Before a router spindle starts, an inductive sensor must see, by a target on the piston rod, that the release pistons are back up.

Heights are from the rod's upper shoulder, 13.86 mm across, with the pistons up. An M12 × 1 thread rises from 2 to 8 mm, then a 7.86 mm tip. Cleaning air must reach a 3 mm cross hole in the tip at 10.2 mm. The M8 sensor, range 1.5 mm, looks down from 17 mm, 15.5 mm off the axis. A round cap, 41 mm inside, covers everything; a 16 mm boss hangs from its roof to 12.5 mm. The floor is 10.5 mm below the shoulder.

The rod drops 9.5 mm, reaching the drawbar after 3 mm; the signal must go before that. The rod's angle is random. The only load is the jolt at each end of stroke. 400 a year.

The rod may stop at any angle, so the target is a full ring, turned from 42CrMo4. Steel also gives the sensor its full range, which aluminium would shorten.

The rim is 39 mm across and 3 mm thick, 1 mm clear of the cap. Its top is at 16.5 mm, 0.5 mm from the sensor. After about 1 mm of travel the gap reaches the sensor's 1.5 mm range and the signal goes, before the rod touches the drawbar at 3 mm.

At that height the rim surrounds the hanging boss, so the upper part is bored to 18 mm and clears the boss by 1 mm. The same bore leaves the cross hole in the rod's tip open to the cleaning air.

Below the rim, a 24 mm body carries the M12 × 1 thread and seats on the rod's shoulder. Two flats 21 mm apart take a spanner. At full stroke the body stays 1 mm above the floor.

The part in build123d (millimetres):

```python
"""Piston target."""

from collections import namedtuple
from math import dist
from build123d import *

Section = namedtuple("Section", "outside inside")
Thread = namedtuple("Thread", "d pitch start end")
UP = (Align.CENTER, Align.CENTER, Align.MIN)
PUSHER_FLATS = 21
PUSHER_FLAT_H = 8
PISTON_TARGET_H, PISTON_TARGET_THREAD = 16.5, Thread(12, 1, 0, 8)
PISTON_TARGET = Section([(12, 0, 0.5), (12, PISTON_TARGET_H - 3), (19.5, PISTON_TARGET_H - 3, 0.3), (19.5, PISTON_TARGET_H, 0.3)],
                        [(6, 0), (6, PISTON_TARGET_THREAD.end), (9, PISTON_TARGET_THREAD.end), (9, PISTON_TARGET_H)])


def chamfered(chain, side):
    """The corners of an outside (side 1) or a bore (side -1), with the chamfers worked in."""
    ends = [(chain[0][0] - side, chain[0][1]), *chain, (chain[-1][0] - side, chain[-1][1])]
    points = []
    for before, (r, z, *size), after in zip(ends, chain, ends[2:]):
        for to_r, to_z, *_ in (before, after) if size else ():
            share = size[0] / dist((r, z), (to_r, to_z))
            points.append((r + (to_r - r) * share, z + (to_z - z) * share))
        if not size:
            points.append((r, z))
    return points


def turned(outside, inside):
    with BuildPart() as body:
        with BuildSketch(Plane.XZ):
            Polygon(*chamfered(outside, 1), *chamfered(inside, -1)[::-1], align=None)
        revolve(axis=Axis.Z)
    return body.part


def flats(across, z, height):
    with Locations((0, 0, z)), PolarLocations(across, 2):
        Box(across, across, height, align=UP, mode=Mode.SUBTRACT)


with BuildPart() as target:
    add(turned(*PISTON_TARGET))
    flats(PUSHER_FLATS, 0, PUSHER_FLAT_H)

result = target.part
```
